Two of these a year carry the rubber tyres of a small indoor robot, each with 50 N on it and up to 1 N m of drive torque. The datum is the gearmotor's front face, square to the axle. A 7.99 mm steel axle passes through, with a 2.5 mm cross hole at 26 mm for a spring pin 18 mm long. Bearings stand on either side with their facing surfaces at 11.1 and 28.9 mm; only their inner rings, 10.6 mm across, may be touched.

The tyre is a plain rubber ring of 52.1 mm bore and 12 mm width, starting at 11.8 mm. Two M3 socket screws with 5.5 mm heads sit behind the wheel, 13 mm above and below the axis, and must be tightened with the wheel in place.

Tyre seat and bore must run true to each other, so rim, hub and reamed 8 mm bore are turned from aluminium bar in one chucking. The piece is then anodised black with the bore plugged: a layer of 0.01 mm grows about half its thickness on each wall, and would take up the whole 0.01 mm between bore and axle.

The rim is 52 mm in diameter and 12.2 mm wide, a close seat for gluing the tyre. Beside it an 18 mm hub matches the pin's length. At 1 N m the pin sees 1 / 0.008 = 125 N at each side of the axle, about 40 MPa in a pin with a 1.5 mm bore.

Both ends step down to 10.4 mm, so they rub only on the inner rings. The wheel is 17.5 mm long overall, which leaves 0.15 mm at each end. Four 6.5 mm holes on a 13 mm radius pass the motor's screws and the driver; with four, the wheel lines up at every quarter turn.

CAD program (build123d, mm):

```python
"""Drive wheel."""

import math
from build123d import *

UP = (0, 0, 1)
RIGHT = (1, 0, 0)
BACK = (0, 1, 0)
RIM_D = 52
TYRE_W = 12
BOX_WALL = 10
BOX_GAP = 20
BEARING_FLANGE = 1.1
WHEEL_PLAY = 0.15
GEARHEAD_SCREW = 13
TYRE_X = 11.8
HUB_PIN_X = 26
HUB_PIN_D = 2.5
WHEEL_HUB_D = 18


def facing(point, way, x=None):
    """A place whose z points along way."""
    return Location(Plane(origin=point, z_dir=way, x_dir=x or (BACK if way[0] and not way[1] else UP if way[0] else RIGHT)))


def polar(r, angle, about=(0, 0)):
    return about[0] + r * math.cos(math.radians(angle)), about[1] + r * math.sin(math.radians(angle))


def plan(points):
    """A polygon; a third number rounds that corner."""
    with BuildSketch() as sketch:
        with BuildLine():
            Polyline(*(p[:2] for p in points), close=True)
        make_face()
        for p in points:
            if len(p) > 2:
                fillet(sketch.vertices().sort_by_distance((*p[:2], 0))[0], p[2])
    return sketch.sketch


def turned(points):
    """Half a section about z, from (radius, z) points."""
    return Plane.XZ * plan(points)


def stepped(steps, bore=0, edge=0.3):
    """Half a section from (diameter, from, to) steps, with lead-in chamfers at both ends."""
    (first, low, _), (last, _, high) = steps[0], steps[-1]
    outer = [(d / 2, z) for d, a, b in steps for z in (a, b)]
    outer[:1], outer[-1:] = [(first / 2 - edge, low), (first / 2, low + edge)], [(last / 2, high - edge), (last / 2 - edge, high)]
    return turned([(bore / 2, low), *outer, (bore / 2, high)])


def drill(d, places):
    with Locations(*places):
        Hole(d / 2)


low, high = BOX_WALL + BEARING_FLANGE + WHEEL_PLAY, BOX_WALL + BOX_GAP - BEARING_FLANGE - WHEEL_PLAY
rim = (TYRE_X - 0.1, TYRE_X + TYRE_W + 0.1)
with BuildPart() as wheel:
    revolve(stepped([(10.4, low, rim[0]), (RIM_D, *rim), (WHEEL_HUB_D, rim[1], high - 0.4), (10.4, high - 0.4, high)], 8, 0.2), Axis.Z)
    drill(HUB_PIN_D, [facing((0, 0, HUB_PIN_X), RIGHT)])
    drill(6.5, [polar(GEARHEAD_SCREW, 90 * k) for k in range(4)])  # the gearhead's screws go in through these

result = wheel.part
```
